A wire feeder, live at welding voltage, has to stand on an earthed steel bracket of a robot arm and stay insulated from it. Count from the middle of the bracket's four holes for M6, which lie at X ±42.5, Y ±20; the bracket is 8 mm thick there and is screwed from below. The feeder's base spans about 170 x 196 mm, from X −70.5 to 101.5 and Y −131 to 65, and has M6 threads at X −52.5 and 42.5, Y −110 and 45. It weighs 7 kg and sees up to 3 g. The air holds metal dust and reaches 45 °C. 1,500 a year are called for.

The plate has to insulate and also hold threads under a shaken load. Phenolic laminate does both; it is milled from sheet, drilled and tapped.

Two sets of screws must never meet. The bracket's M6x20 screws come up into threads in the plate and stop 3 mm below the feeder. The feeder's screws also come from below, but through recesses of 19 mm, 11 mm deep, with wide washers. Their heads end 6 mm above the bracket, and 4 mm of laminate is clamped under the feeder. Both gaps need the full 15 mm thickness.

Sideways, at least 12 mm of laminate stays between a bracket screw and the nearest recess.

At 164 x 198 mm with rounded corners, the plate covers nearly the whole base of the feeder. Two feeder screws stand far beyond the bracket's holes, and this width carries them.

The model, in CadQuery:

```python
"""Insulating plate.

The middle of the bracket's four holes lies at X -167.5, Y 65. The bracket's top is at Z 59, and the feeder stands at Z 74.
"""

import cadquery as cq

BRACKET_Z = 59
INSULATOR_T = 15
WASHER_T = 1.6
CLEARANCE = {6: 6.6}
INSULATOR_SCREWS = [(x, y) for x in (-210, -125) for y in (45, 85)]
FEEDER_SCREWS = [(x, y) for x in (-220, -125) for y in (-45, 110)]

underside = cq.Workplane("XY", origin=(0, 0, BRACKET_Z))

part = (
    cq.Workplane("XY", origin=(-236, -66, BRACKET_Z))
    .box(164, 198, INSULATOR_T, centered=False)
    .edges("|Z")
    .fillet(12)
    # insulator screws, tapped M6
    .copyWorkplane(underside)
    .pushPoints(INSULATOR_SCREWS)
    .circle(6 / 2)
    .cutBlind(INSULATOR_T)
    # feeder screws
    .copyWorkplane(underside)
    .pushPoints(FEEDER_SCREWS)
    .circle(CLEARANCE[6] / 2)
    .cutBlind(INSULATOR_T)
    # washers
    .copyWorkplane(underside)
    .pushPoints(FEEDER_SCREWS)
    .circle(19 / 2)
    .cutBlind(9.4 + WASHER_T)
)

result = part
```
